A cased radio receiver in a small indoor car is held down from above by this piece alone, and must come out by hand once it is unscrewed. Two round posts, 5.4 mm in diameter and 25.7 mm apart, stand before and behind the case with M2 threads up their middles; measured from the point midway between their tops, the flat lid of the receiver lies 1 mm lower, two 6 x 6 mm foam pads on it at 6 mm either way push up with about 1 N each, and a 0.95 mm aerial lead crosses at right angles, 0.8 mm toward the rear, and may not be pinched. We need 100 a year.

This is a light clamp, so a plain bar between two screws is enough. PLA is stiff and suits it; I print it solid on its top face.

The bar is 7.2 mm wide, which covers the posts and leaves material round the 2.2 mm screw holes. It is 1.6 mm thick. A groove 3.6 mm wide and 0.4 mm deep runs across the underside, so the aerial has 1.4 mm of height and isn't squeezed.

The groove is the weakest section, 1.2 mm thick. Each pad's 1 N acts 6.85 mm from its post, so the bending moment is about 7 N mm. Over 7.2 x 1.2 mm that gives 4 MPa, far below what PLA bears.

The ends are round, following the posts, and the top edges are broken by 0.3 mm.

The part in FreeCAD (millimetres):

```python
"""Strap."""

import FreeCAD as App
import Part
from FreeCAD import Vector

LEAD_IN = 0.3
M2_CLEAR = 2.2
RECEIVER_X = 30.3
STRAP_PITCH = 25.7
STRAP_W = 7.2
STRAP_T = 1.6
AERIAL_X, AERIAL_GROOVE = 31.1, (3.6, 0.4)  # the aerial passes between the two foam pads


def block(xs, ys, zs):
    """A box between two values on each axis."""
    return Part.makeBox(xs[1] - xs[0], ys[1] - ys[0], zs[1] - zs[0], Vector(xs[0], ys[0], zs[0]))


def about(middle, size):
    return middle - size / 2, middle + size / 2


x, r = STRAP_PITCH / 2, STRAP_W / 2
outline = Part.Wire([
    Part.LineSegment(Vector(-x, -r, 0), Vector(x, -r, 0)).toShape(),
    Part.Arc(Vector(x, -r, 0), Vector(x + r, 0, 0), Vector(x, r, 0)).toShape(),
    Part.LineSegment(Vector(x, r, 0), Vector(-x, r, 0)).toShape(),
    Part.Arc(Vector(-x, r, 0), Vector(-x - r, 0, 0), Vector(-x, -r, 0)).toShape(),
])
strap = Part.Face(outline).extrude(Vector(0, 0, STRAP_T))
top_edges = [e for e in strap.Edges if e.CenterOfMass.z > STRAP_T - 0.001]
strap = strap.makeChamfer(LEAD_IN, top_edges)
for hole_x in (-x, x):
    strap = strap.cut(Part.makeCylinder(M2_CLEAR / 2, STRAP_T + 2, Vector(hole_x, 0, -1)))
strap = strap.cut(block(about(AERIAL_X - RECEIVER_X, AERIAL_GROOVE[0]), about(0, STRAP_W), (0, AERIAL_GROOVE[1])))

result = strap
Part.show(result)
```
